- Shut-off valve in a coupling socket; it opens by meeting the plug's valve.
- Datum: the seat's outer face, distances inward.
- Seat: 9 mm hole with its edge at 1, then a 118° cone to 11 diameter at 1.6 and a 90° cone out to the chamber.
- Chamber: 16.7 diameter at 4.4, widening to 17.3 at 26. A side outlet opens between 7 and 16.
- Spring: 12.5 outside, 7.5 inside, 33 long when shut; its far end rests at 46.
- Stop: a ring of 14.8 to 17 diameter at 29.4; lift 3.4.
- Plug: its tip lands on the datum face, its valve face 0.6 inside the tip. Its seal is made 7.3 before home, and the valves must not touch earlier. The plug valve can also lift 3.4.
- Up to 0.3 MPa behind the shut valve; 10 L/min past it when open.
- Acids, ultrapure water, 5 to 50 °C; no metal.
- 5,000 a year.

A ball closing on a sharp edge seals along one line even if the valve tilts, and needs no elastomer. With a radius of 6.36 it meets the 9 mm edge at 45°. The valve is moulded in PFA for the acids, and only the ball is turned.

A 4 mm pin reaches 7 mm out of the seat. It touches the plug's valve 6.4 mm before home, after the seal is made, and the two valves share that 6.4. The pin leaves 51 mm² of the seat's hole open.

Behind the head an 11 mm neck keeps a wide ring of flow toward the side outlet. The skirt starts at 13.15, so when the valve lifts it draws back to the outlet's rear edge. At 16.3 it guides the valve in the chamber.

The spring sits in a 12.8 pocket whose floor is at 13. The valve ends at 26, which leaves 3.4 to the stop. Two side ports let the space round the spring rinse.

The model, in CadQuery:

```python
"""Socket valve."""

from math import radians, sqrt, tan
import cadquery as cq

DRAFT, BORE_DRAFT = 0.75, 0.5
SEAT_D, SEAT_LAND = 9, 1
BALL_R, BALL_Z = SEAT_D / sqrt(2), SEAT_LAND + SEAT_D / 2
VALVE_D, VALVE_BORE, VALVE_FACE, VALVE_HEAD = 11, 7.5, 0.6, 2.7
FACE_D, BALL_END = 2 * sqrt(BALL_R ** 2 - (BALL_Z - VALVE_FACE) ** 2), BALL_Z - sqrt(BALL_R ** 2 - (VALVE_D / 2) ** 2)
WINDOW_W, WINDOW_L, WINDOW_Z = 5.8, 4.6, 5.3
POCKET_D = 12.8
SOCKET_NECK, SOCKET_SKIRT, SOCKET_POCKET_Z, SOCKET_VALVE_L = 10.5, 16.3, 13, 26  # open, the skirt stands behind the side outlet
PIN_D = 4
OPENING = 6.4
PIN_L = OPENING + VALVE_FACE


def draft(length, angle=DRAFT):
    """What the draft adds to a diameter over this length."""
    return 2 * length * tan(radians(angle))


def half_section(*points):
    """Half of a round piece's section, from (diameter, z) points."""
    return cq.Workplane("XZ").polyline([(d / 2, z) for d, z in points]).close()


def valve_bore(pocket, length):
    return half_section((0, length), (POCKET_D + draft(length - pocket, BORE_DRAFT), length), (POCKET_D, pocket),
                        (VALVE_BORE + draft(pocket), pocket), (VALVE_BORE, VALVE_HEAD), (0, VALVE_HEAD)).revolve()


def valve_window(reach):
    profile = cq.Sketch().rect(WINDOW_W, WINDOW_L).vertices().fillet(1)
    return (
        cq.Workplane("XZ", origin=(0, 0, WINDOW_Z))
        .placeSketch(profile)
        .extrude(reach, taper=-DRAFT)
    )


neck = SOCKET_NECK
skirt = SOCKET_SKIRT
pocket = SOCKET_POCKET_Z
length = SOCKET_VALVE_L
pin = PIN_L

shoulder, bore, window = neck + (skirt - VALVE_D) / 2, valve_bore(pocket, length), valve_window(VALVE_D)
poppet = (
    cq.Workplane("XZ")
    .moveTo(FACE_D / 2, VALVE_FACE)
    .threePointArc((SEAT_D / 2, SEAT_LAND), (VALVE_D / 2, BALL_END))
    .lineTo((VALVE_D + draft(neck)) / 2, neck)
    .lineTo(skirt / 2, shoulder)
    .lineTo((skirt + draft(length - shoulder, BORE_DRAFT)) / 2, length)
    .lineTo(0, length)
    .lineTo(0, VALVE_FACE)
    .close()
    .revolve()
    .cut(bore)
    .cut(window)
    .cut(window.rotate((0, 0, 0), (0, 0, 1), 180))
    .union(half_section((0, -pin), (PIN_D - draft(pin), -pin), (PIN_D, VALVE_FACE), (0, VALVE_FACE)).revolve())
)

result = poppet
```
